A robot's driven wheel hangs on a swing arm, and this bracket holds the arm's pivot under the chassis plate. Take as datum the point on the plate's underside above the pivot axis: the axis runs across, 45 mm below, and a second pin that limits the swing lies 37 mm behind it at the same height; both pins are 9.96 mm thick, and the arm is 46 mm wide over its bushes. The plate has four M6 threads, 20 mm apart across and 34 mm lengthwise, centred 19.5 mm behind the datum, and two 4 mm dowels on the centreline, 46 mm apart about the same centre, whose pitch may scatter by a few tenths. The bracket must keep its direction within 0.1°, and the wheel can push 140 N sideways along the pin, and about 400 N up or back at each end of it; 400 a year, near a wet floor.

A U of 3 mm S355 plate, laser-cut and bent, gives both pins two supports from one piece. The cheeks stand 46.6 mm apart, which leaves the arm 0.6 mm of side play.

If one cheek takes the whole 140 N, the moment at its root is at most 140 × 45 = 6.3 N m. Over its 59 mm length that makes about 69 MPa, well under the steel's yield of 355. The other forces lie in the cheeks' plane and add under 20 MPa.

Bending scatters hole positions, so the pin holes and the front dowel's hole are drilled afterwards in one jig and reamed, and the rear dowel's slot is milled in the same jig. The front dowel has a round 4.03 mm hole. The rear one has a slot of 4.03 × 5.03 mm, which takes up 0.5 mm of pitch error each way yet still fixes the angle: 0.03 mm of play over 46 mm is 0.04°. The 6.6 mm screw holes only clamp. The lower corners are rounded to 6 mm, and zinc keeps off rust.

CAD program (CadQuery, mm):

```python
"""Arm carrier."""

import cadquery as cq

PLATE_T = 3.04
CLEAR = {3: 3.4, 4: 4.5, 5: 5.5, 6: 6.6}  # ISO 273, medium
PIVOT_Y = -80
PIVOT_Z = 56
PIN_D = 10
STOP_OFFSET = 37
CARRIER_GAP, CARRIER_Y0, CARRIER_Y1, CARRIER_Z = 46.6, -90, -31, 45
CARRIER_Y, CARRIER_SCREWS, CARRIER_DOWELS = (CARRIER_Y0 + CARRIER_Y1) / 2, (20, 34), (0, 46)
DOWEL, DOWEL_PLAY = (4, 10), 0.03
DOWEL_FLOAT = 1  # the rear dowel stands in a slot so much longer, which takes up the scatter of their pitch
CHASSIS_Z = 101
SIDES = (1, -1)


def grid(span, at=(0, 0)):
    """The corners of a rectangle about a point, or the ends of a line."""
    return list(dict.fromkeys((at[0] + i * span[0] / 2, at[1] + j * span[1] / 2) for i in SIDES for j in SIDES))


def folded(plane, corners, length, t):
    """A bent sheet from the corners of its section; the inside radius is one thickness."""
    return (
        plane.polyline(corners).close().extrude(length)
        .edges("|Y and >>Z[-2]").fillet(t)
        .edges("|Y and >Z").fillet(2 * t)
    )


low = CARRIER_Z - CHASSIS_Z
x, middle, seat = CARRIER_GAP / 2, (0, CARRIER_Y - PIVOT_Y), DOWEL[0] + DOWEL_PLAY
outer = x + PLATE_T
rear_dowel, front_dowel = grid(CARRIER_DOWELS, middle)

carrier = folded(
    cq.Workplane("XZ", origin=(0, CARRIER_Y0 - PIVOT_Y, 0)),
    [
        (-outer, low), (-outer, 0), (outer, 0), (outer, low),
        (x, low), (x, -PLATE_T), (-x, -PLATE_T), (-x, low),
    ],
    -(CARRIER_Y1 - CARRIER_Y0),
    PLATE_T,
)
carrier = (
    carrier.edges("|X and <Z").fillet(6)
    .copyWorkplane(cq.Workplane("XY"))
    .pushPoints(grid(CARRIER_SCREWS, middle)).hole(CLEAR[6])
    .copyWorkplane(cq.Workplane("XY"))
    .pushPoints([front_dowel]).hole(seat)
    .copyWorkplane(cq.Workplane("XY"))
    .pushPoints([rear_dowel]).slot2D(DOWEL_FLOAT + seat, seat, 90).cutBlind(-PLATE_T)
)
pins = (
    cq.Workplane("YZ")
    .pushPoints([(y, PIVOT_Z - CHASSIS_Z) for y in (0, STOP_OFFSET)])
    .circle(PIN_D / 2)
    .extrude(CARRIER_GAP, both=True)
)

result = carrier.cut(pins)
```
